- Top of a show figure's steel frame; it carries the shoulder and neck bearings.
- Datum: the neck axis on the top face, x sideways, y to the rear.
- Posts, 20 square, at (±190, −50) and (±190, 70). The skin is flush with their outer faces. Beams, 20 square, join them under the plate along both sides and the rear; two struts, 20 square, carry it at (±38, −50).
- Shoulder bearings: M10 at x = ±70 and ±162, y = ±47.5. Their slots allow 4 along y and 1.5 along x.
- Neck bearing: M10 at (0, ±45), shaft 20.
- A lower bearing's M10 screws, heads 16 across, go in from above at (±45, 0).
- Stop forks, 8 thick, at x = ±130: feet on the plate at y 30 to 63, tenons at y 38 to 54. Round posts, 10 thick, at (±38, 46).
- Rockers swing down at x = ±(95.7 to 131). At the lowest, their underside crosses the datum face at y = −17.5 and rises rearward at 23°.
- Bolts turn from above only.
- Load: 1.4 kN on a fork, reacted by its bearings.
- 20 a year.

Bearings, stops and posts all take their position from this plate, so I cut every hole in one go: S235, 4 mm, laser-cut to 400 x 140 mm, welded to the frame and primed.

Nobody can hold a nut underneath, so the ten bearing bolts go into weld nuts. Their collars centre in 12.7 mm holes. Two 18 mm holes let the lower bearing's 16 mm screw heads through. The neck shaft passes a 36 mm hole.

The forks stand in slots of 8.4 x 16.4 mm, which hold them in place for welding, and the round posts in 10.3 mm holes.

Each rocker dips into a notch 49 wide and 56 deep from the front edge. Its rear edge at y = −4 clears the rocker by 5.2 mm, or 3.7 mm with the bearings slid fully back. Sideways, 3.7 mm remains beside the moving parts, or 2.2 mm with the bearings at the end of their play.

The model, in build123d:

```python
"""Shelf. z = 0 is its underside; the datum face, its top, lies at z = 4."""

import math
from build123d import *

SIDES = (1, -1)  # the figure's left, then its right
PILLOW_E = 95
FLANGE_E = 90
ROD_END_B = 12  # ball width
SPINDLE_SEAT = 10
SLIP_L = 33
SLIP_FLANGE = 8
LINING = 2
PLATE = 4
BLOCKS_X, ROD_NOTCH_X, DRIVER_HOLE = (70, 162), (95, 141), 18
ROD_NOTCH_Y, PIN_HEAD_ROOM = -4, 3  # the shelf's notches clear the rockers and their pins' heads wherever the pillow blocks sit in their slots
NUT_HOLE = 12.7
TENON_PLAY = 0.4
FORK_TENON_Y = (38, 54)
FORK_THICK = 8
TOP_POST_D = 10
TOP_POST_AT = (38, 46)
SHAFT_D = 20
CRANK_THICK = 10
ROCKER_THICK = 6
SPACER_SEAT = (12.1, 2)
CRANK_SPACER_L = 14
ROCKER_SPACER_L = 4
ARM_STOP_THICK = 12
ARM_MOTOR_X = 77
ROOM_X = 200
ROOM_FRONT = -60
ROOM_BACK = 80


def outline(corners):
    """A polygon through (u, v) or (u, v, radius of that corner)."""
    if sum(a[0] * b[1] - a[1] * b[0] for a, b in zip(corners, [*corners[1:], corners[0]])) < 0:
        corners = corners[::-1]
    points, turns = [Vector(c[:2]) for c in corners], []
    for k, corner in enumerate(corners):
        here, radius = points[k], corner[2] if len(corner) > 2 else 0
        before, after = (points[k - 1] - here).normalized(), (points[(k + 1) % len(points)] - here).normalized()
        reach = radius / math.tan(math.radians(before.get_angle(after)) / 2)
        turns.append((here + before * reach, here + after * reach, -before))
    with BuildSketch(mode=Mode.PRIVATE) as shape:
        with BuildLine():
            for (start, end, way), following in zip(turns, [*turns[1:], turns[0]]):
                if (end - start).length > 1e-6:
                    TangentArc(start, end, tangent=way)
                Line(end, following[0])
        make_face()
    return shape.sketch


def both(half):
    """Corners of one side, then those of the other side on the way back."""
    return [*half, *[(-c[0], *c[1:]) for c in reversed(half)]]


TOP_POSTS = [(s * TOP_POST_AT[0], TOP_POST_AT[1]) for s in SIDES]
CRANK_SEAT_Z = SPINDLE_SEAT + CRANK_THICK - SPACER_SEAT[1]
BALL_Z = CRANK_SEAT_Z + CRANK_SPACER_L + ROD_END_B / 2  # the rod's plane, from the motor's seat
ROCKER_OFF = ROD_END_B / 2 + ROCKER_SPACER_L - SPACER_SEAT[1] + ROCKER_THICK / 2  # the rocker's middle, from the rod's plane
ROCKER_X = ARM_MOTOR_X + BALL_Z - ROCKER_OFF
SLIP_MIDDLE = SLIP_FLANGE + LINING + ROCKER_THICK / 2
ARM_STOP_X = ROCKER_X - SLIP_MIDDLE + SLIP_L + ARM_STOP_THICK / 2


def plate(shape, thick, holes=()):
    """A laser-cut plate with round holes (x, y, d)."""
    with BuildPart() as sheet:
        extrude(shape, thick, dir=(0, 0, 1))
        for x, y, d in holes:
            with Locations((x, y, thick)):
                Hole(d / 2)
    return sheet.part


def rod_notch(room=0):
    inner, outer = ROD_NOTCH_X[0] - room, ROD_NOTCH_X[1]
    return [(inner, ROOM_FRONT, 2), (inner, ROD_NOTCH_Y, 6), (outer, ROD_NOTCH_Y, 6), (outer, ROOM_FRONT, 2)]


def mortise(x, thick, span):
    """The slot for the tenon of an upright plate."""
    return Pos(x, sum(span) / 2) * Rectangle(thick + TENON_PLAY, span[1] - span[0] + TENON_PLAY, mode=Mode.PRIVATE)


LOWER_BOLTS, UPPER_BOLTS = [(s * FLANGE_E / 2, 0) for s in SIDES], [(0, s * FLANGE_E / 2) for s in SIDES]
BLOCK_BOLTS = [(side * x, s * PILLOW_E / 2) for side in SIDES for x in BLOCKS_X for s in SIDES]
NECK_HOLE = (0, 0, SHAFT_D + 16)

shape = outline(both([*rod_notch(PIN_HEAD_ROOM), (ROOM_X, ROOM_FRONT, 2), (ROOM_X, ROOM_BACK, 2)]))
holes = [NECK_HOLE, *[(*at, NUT_HOLE) for at in (*BLOCK_BOLTS, *UPPER_BOLTS)], *[(*at, DRIVER_HOLE) for at in LOWER_BOLTS], *[(*at, TOP_POST_D + 0.3) for at in TOP_POSTS]]

result = plate(shape - [mortise(s * ARM_STOP_X, FORK_THICK, FORK_TENON_Y) for s in SIDES], PLATE, holes)
```
